An encoder at the back of a servo motor needs a lid that keeps out splashed coolant, takes knocks in handling and comes off for service. Taking the joint face as datum, the motor's 106 mm square end has an 80 mm bore to enter and four M4 threads, 9 mm deep, on a 92 mm circle at 63° from the horizontal and every 90°; the encoder's socket stands 9 mm out of that face, within 23 mm of the axis, and needs 3 mm of air. The yearly need is 1,500.

The lid has to seal, stay stiff and clear the socket, so it is a shallow dome, gravity die cast in A356 with a 3.5 mm wall. The dome stands 20 mm high. At 23 mm from the axis its inside is still about 12 mm from the joint face, which gives the socket its 3 mm.

A turned 79.92 mm spigot, 6 mm long, centres the lid and carries a 2 mm O-ring in a 1.6 mm deep groove, so the seal doesn't depend on screw force. The rim is 104 mm across, 1 mm inside the motor's flat sides. It is 6.5 mm thick, stepping down to 4 mm on the upper side. Every screw seat is cut to 3.3 mm, so M4 x 10 screws engage 6.7 mm of thread. The outside of the rim has 3° of draft.

The model, in CadQuery:

```python
"""Encoder cover. The joint face is at Z = 0, Z points away from the motor, and Y is up on the motor."""

from math import asin, cos, radians, sin, sqrt, tan
import cadquery as cq

cast_edge_r = 1
lead_in = 0.5
clearance = {3: 3.4, 4: 4.5, 5: 5.5}
spigot_play = 0.08
spigot_length = 6
core_r = 3
gland_depth = 1.6
gland_width = 2.6
gland_start = 1.6
encoder_room_d = 80
cover_d, cover_flange, cover_rim, cover_step, cover_draft = 104, 4, 6.5, 16.5, 3
dome_d, dome_height, cover_wall, cover_bore = 81, 20, 3.5, 72
cover_screw_circle, cover_screw_angle, cover_seat_d, cover_seat = 92, 63, 8.5, 3.3


def to_axis(corners):
    """A round piece, from corners (diameter, z), closed along the axis."""
    points = [(0, corners[0][1]), *[(d / 2, z) for d, z in corners], (0, corners[-1][1])]
    return cq.Workplane("XZ").polyline(points).close().revolve(360, (0, 0, 0), (0, 1, 0))


def spigot_profile(bore, face, way):
    """A spigot for that bore, with its O-ring groove and lead-in, from the joint face outward."""
    d, root = bore - spigot_play, bore - 2 * gland_depth
    steps = [(d, 0), (d, gland_start), (root, gland_start), (root, gland_start + gland_width), (d, gland_start + gland_width),
             (d, spigot_length - lead_in), (d - 2 * lead_in, spigot_length)]
    return [(across, face + way * z) for across, z in steps]


dome_r = ((dome_d / 2) ** 2 + (dome_height - cover_rim) ** 2) / (2 * (dome_height - cover_rim))


def dome(radius, d, foot_d, foot):
    """A spherical cap about the dome's centre that ends at diameter d, on a drafted skirt down to foot."""
    centre = dome_height - dome_r
    edge = (d / 2, centre + sqrt(radius ** 2 - (d / 2) ** 2))
    half = asin(d / 2 / radius) / 2
    return (
        cq.Workplane("XZ")
        .moveTo(0, foot)
        .lineTo(foot_d / 2, foot)
        .lineTo(*edge)
        .threePointArc((radius * sin(half), centre + radius * cos(half)), (0, centre + radius))
        .close()
        .revolve(360, (0, 0, 0), (0, 1, 0))
    )


room = (
    dome(dome_r - cover_wall, cover_bore - 1, cover_bore + 0.5, -spigot_length - 3)
    .faces("%CONE").edges(">Z").fillet(core_r)
)

# The outside of the cover: a rim that steps down on its upper side, below the motor's cable plugs, and a dome.
rim = (
    to_axis([(cover_d, 0), (cover_d - 2 * cover_rim * tan(radians(cover_draft)), cover_rim)])
    .faces(">Z").edges().fillet(cast_edge_r)
)
step = (
    cq.Workplane("YZ")
    .polyline([(cover_step + 0.3, cover_flange), (cover_d, cover_flange), (cover_d, cover_rim + 1), (cover_step, cover_rim + 1)])
    .close()
    .extrude(cover_d, both=True)
    .edges(cq.selectors.NearestToPointSelector((0, cover_step + 0.3, cover_flange)))
    .fillet(0.8)
)
skin = rim.cut(step).union(dome(dome_r, dome_d - 1, dome_d, 1))

cover = (
    skin
    .union(to_axis(spigot_profile(encoder_room_d, 0, -1)))
    .cut(room)
    .copyWorkplane(cq.Workplane("XY", origin=(0, 0, cover_rim)))
    .polarArray(cover_screw_circle / 2, cover_screw_angle, 360, 4)
    .cboreHole(clearance[4], cover_seat_d, cover_rim - cover_seat)
)

result = cover
```
